Servers and other 19-inch units bolt to four upright rails in each cabinet; this is one of them. It must follow EIA-310 for 42U: square 9.5 mm holes in columns 465.1 apart, with at least 450 clear between left and right rails.

From the cabinet's centreline, the rail's front plane and mid-height, three beams 50 high present their inner faces at x = 267, z = 0 and ±800, each with an M5 thread 36 behind the front plane. Shelves for equipment are fixed by M5 screws 22 behind the front plane, on whichever U line the customer picks. Between floor and roof there are 2,000 mm. One rail carries up to 250 kg, indoors, and 3,600 are made a year.

An angle does both jobs: its front leg takes the equipment's ears and its side leg lies on the beams. I make it from 2 mm galvanised steel, which needs no paint, on a turret punch and a press brake. The punch suits 126 equal square holes and can also draw thread collars.

The front leg is 41.5 wide and ends at x = 225.5, so a pair leaves 451 clear. That keeps 2.3 mm of steel beside the square holes. The side leg is 50 deep. The rail is 1,900 long, 33 more than 42U.

Three 5.5 holes meet the beams; 250 kg puts 818 N on each screw, about 58 MPa in an M5. Shelf threads sit on all 41 inner U lines. Three of these fall on the beams, where a collar standing 1.8 proud would hold the rail off a plain beam. Leaving those threads out would miss the brief: no shelf could be fixed on those three lines. So I ask the beams' designer for a 9 mm hole at mid-height of each beam, 22 behind the front plane, for the 7 mm collar to stand in. I ask the shelves' designer for an 11 mm hole level with the shelf's own screw, 36 behind that plane, to clear the 9.5 mm head of the beam's screw.

The part in FreeCAD (millimetres):

```python
"""Mounting rail. Here x = 0 is the beams' inner face, 267 from the cabinet's centreline."""

import FreeCAD as App
import Part
from FreeCAD import Vector

T = 2
M5 = 5
CLEAR = 5.5
DRAWN_H = 1.8
CAB_W = 600
POST_W = 35
BEAM_X = CAB_W / 2 - POST_W + T

BEAM_Z = (-800, 0, 800)
U = 44.45
UNITS = 42
COLUMN = 465.1 / 2
OPENING = 451
SQUARE = 9.5
U_HOLES = (6.35, U / 2, U - 6.35)
RAIL_L = 1900
RAIL_LEG = 50
RAIL_SCREW_Y = 36
SUPPORT_SCREW_Y = 22


def holes(points, d):
    """Drills through the upright leg and any collars on it."""
    return [Part.makeCylinder(d / 2, T + DRAWN_H, Vector(-T, y, z), Vector(1, 0, 0)) for y, z in points]


def fillet_at(shape, point, radius):
    """Rounds the edge whose middle is at the point."""
    edges = [e for e in shape.Edges if e.CenterOfMass.distanceToPoint(point) < 1e-4]
    return shape.makeFillet(radius, edges)


edge_x = OPENING / 2 - BEAM_X
profile = [(edge_x, 0), (0, 0), (0, RAIL_LEG), (-T, RAIL_LEG), (-T, T), (edge_x, T), (edge_x, 0)]
outline = Part.makePolygon([Vector(x, y, -RAIL_L / 2) for x, y in profile])
rail = Part.Face(outline).extrude(Vector(0, 0, RAIL_L))
rail = fillet_at(rail, Vector(-T, T, 0), T)
rail = fillet_at(rail, Vector(0, 0, 0), 2 * T)

squares = [
    Part.makeBox(
        SQUARE, T, SQUARE,
        Vector(COLUMN - BEAM_X - SQUARE / 2, 0, (u - UNITS / 2) * U + z - SQUARE / 2),
    )
    for u in range(UNITS)
    for z in U_HOLES
]
rail = rail.cut(squares)

# M5 holes, each through a collar that stands on the sheet at its point.
# Where a U line meets a beam, the beam needs a 9 mm hole for the collar to stand in.
heights = [(u - UNITS / 2) * U for u in range(1, UNITS)]
threads = [(SUPPORT_SCREW_Y, z) for z in heights]
collars = [Part.makeCylinder((M5 + T) / 2, DRAWN_H, Vector(0, y, z), Vector(1, 0, 0)) for y, z in threads]
rail = rail.fuse(collars).cut(holes(threads, M5))

rail = rail.cut(holes([(RAIL_SCREW_Y, z) for z in BEAM_Z], CLEAR))

result = rail.removeSplitter()
Part.show(result)
```
